The right-hand post of a wall-hung electric towel rail, in a damp bathroom. Heights are from the rail's lowest face; x is from the post's centre line, positive outward.

- Ten stainless bars, 40 mm high and 10 mm deep, enter its inward side by 3 mm, 5 mm behind its front. Centres at 66, 116, 234, 284, 402, 452, 570, 620, 779 and 829 mm.
- A 4 mm heating cable turns from bar to bar inside.
- A sensor holder 30 mm long is lowered from the top, lengthwise across the post, and slid into the top bar.
- Closures with 1 mm flanges finish both ends, at 0 and 870 mm. The lower one has a 19 mm recess. Their 2.9 mm screws enter from behind at (13, 5.5) and (-13, 864.5).
- Also behind: M4 screws at (0, 84.2), (0, 780) and (10, 24); a cord bushing for a 12 mm hole at (0, 94.5).
- Standoffs load it with up to 9.1 N m. The M4 screws at x = 0 hold them, in tapped pads that are welded to the post's back and stand inside the standoffs' bores. The lower pad is only 7 mm high, and the bushing sits just above it.
- Room: 45 x 30 mm.
- 10,000 a year.

The post has to be a duct as well as a beam, so I start from stock rectangular tube, sawn to 868 mm to leave 1 mm for each flange. It is stainless 304, because paint will not reliably reach the inside.

The section is 38 x 25 mm with a 1.2 mm wall. The bore is 35.6 mm wide. The bars' ends stand 1.8 mm into it, which leaves 33.8 mm for the 30 mm sensor holder. Its 22.6 mm depth leaves material round the 19 mm recess.

Each bar gets a slot 0.15 mm larger a side, through the inward wall only. The whole mouth of the bar is then open to the cable, and the joint can be welded from outside.

All screw and cord holes go through the back wall, drilled in one jig: 3.2 mm for the closure screws, 4.5 mm for M4 and 12 mm for the bushing. As a beam, the post sees about 10 MPa from 9.1 N m.

The model, in FreeCAD:

```python
"""Right upright."""

from itertools import accumulate
import FreeCAD as App
import Part
from FreeCAD import Vector

HEIGHT = 870
UPRIGHT_W, UPRIGHT_D, UPRIGHT_R = 38, 25, 2.5
UPRIGHT_WALL = 1.2
BAR_H, BAR_D, BAR_R = 40, 10, 1.5
BAR_SETBACK = 5
LOWEST_BAR, PAIR_PITCH, GROUP_PITCH, TOP_PITCH = 66, 50, 118, 159
BAR_PLAY = 0.15
BAR_Y = BAR_SETBACK + BAR_D / 2
BAR_Z = list(accumulate([LOWEST_BAR, *[PAIR_PITCH, GROUP_PITCH] * 3, PAIR_PITCH, TOP_PITCH, PAIR_PITCH]))
SLOT_D, SLOT_H, SLOT_R = BAR_D + 2 * BAR_PLAY, BAR_H + 2 * BAR_PLAY, BAR_R + BAR_PLAY
SLOT_Y = BAR_Y - UPRIGHT_D / 2
CAP_FLANGE = 1
CAP_SCREW = 2.9
CAP_SCREW_X = 13
CAP_SCREW_Z = 5.5
TUBE_FROM, TUBE_TO = CAP_FLANGE, HEIGHT - CAP_FLANGE
STANDOFF = 25
STANDOFF_WALL = 2
MOUNT_PITCH = 689
PLAY = 0.2  # a side, between a pad and the standoff's bore
PAD_SCREW = 4
LEAD_PAD_H = 7  # narrow pad below the lead
CLEAR = {2.9: 3.2, 3: 3.4, 4: 4.5}  # clearance holes by screw size
STANDOFF_BORE = STANDOFF - 2 * STANDOFF_WALL
PAD = STANDOFF_BORE - 2 * PLAY
LEAD_SCREW_Z = (LEAD_PAD_H - PAD) / 2
LOW_MOUNT = LOWEST_BAR + PAIR_PITCH / 2
HIGH_MOUNT = LOW_MOUNT + MOUNT_PITCH
BUSH_HOLE = 12
BUSH_FLATS = 13.2
EARTH_X = 10
EARTH_Z = 24
LEAD_Z = LOW_MOUNT - PAD / 2 + LEAD_PAD_H + PLAY + BUSH_FLATS / 2  # the lead pad keeps the bushing from turning
BOTH_BACK = [(CAP_SCREW_X, CAP_SCREW_Z, CLEAR[CAP_SCREW]), (-CAP_SCREW_X, HEIGHT - CAP_SCREW_Z, CLEAR[CAP_SCREW]),
             (0, HIGH_MOUNT, CLEAR[PAD_SCREW])]
RIGHT_BACK = [*BOTH_BACK, (0, LOW_MOUNT + LEAD_SCREW_Z, CLEAR[PAD_SCREW]), (EARTH_X, EARTH_Z, CLEAR[4]), (0, LEAD_Z, BUSH_HOLE)]


def fillet_along(shape, axis, r):
    edges = [e for e in shape.Edges if abs(e.tangentAt(e.FirstParameter).dot(axis)) > 0.99]
    return shape.makeFillet(r, edges)


def rounded_bar(w, h, r):
    bar = Part.makeBox(w, h, TUBE_TO - TUBE_FROM, Vector(-w / 2, -h / 2, TUBE_FROM))
    return fillet_along(bar, Vector(0, 0, 1), r)


def tube(w, h, wall, r):
    return rounded_bar(w, h, r).cut(rounded_bar(w - 2 * wall, h - 2 * wall, r - wall))


def slot(z):
    y0, y1 = SLOT_Y - SLOT_D / 2, SLOT_Y + SLOT_D / 2
    z0, z1 = z - SLOT_H / 2, z + SLOT_H / 2
    outline = Part.makePolygon([Vector(0, y0, z0), Vector(0, y1, z0), Vector(0, y1, z1), Vector(0, y0, z1), Vector(0, y0, z0)])
    block = Part.Face(outline).extrude(Vector(inward * UPRIGHT_W, 0, 0))
    return fillet_along(block, Vector(1, 0, 0), SLOT_R)


inward = -1
back = RIGHT_BACK

slots = [slot(z) for z in BAR_Z]

upright = tube(UPRIGHT_W, UPRIGHT_D, UPRIGHT_WALL, UPRIGHT_R).cut(slots)
for x, z, d in back:
    upright = upright.cut(Part.makeCylinder(d / 2, UPRIGHT_D, Vector(x, 0, z), Vector(0, 1, 0)))

result = upright
Part.show(result)
```
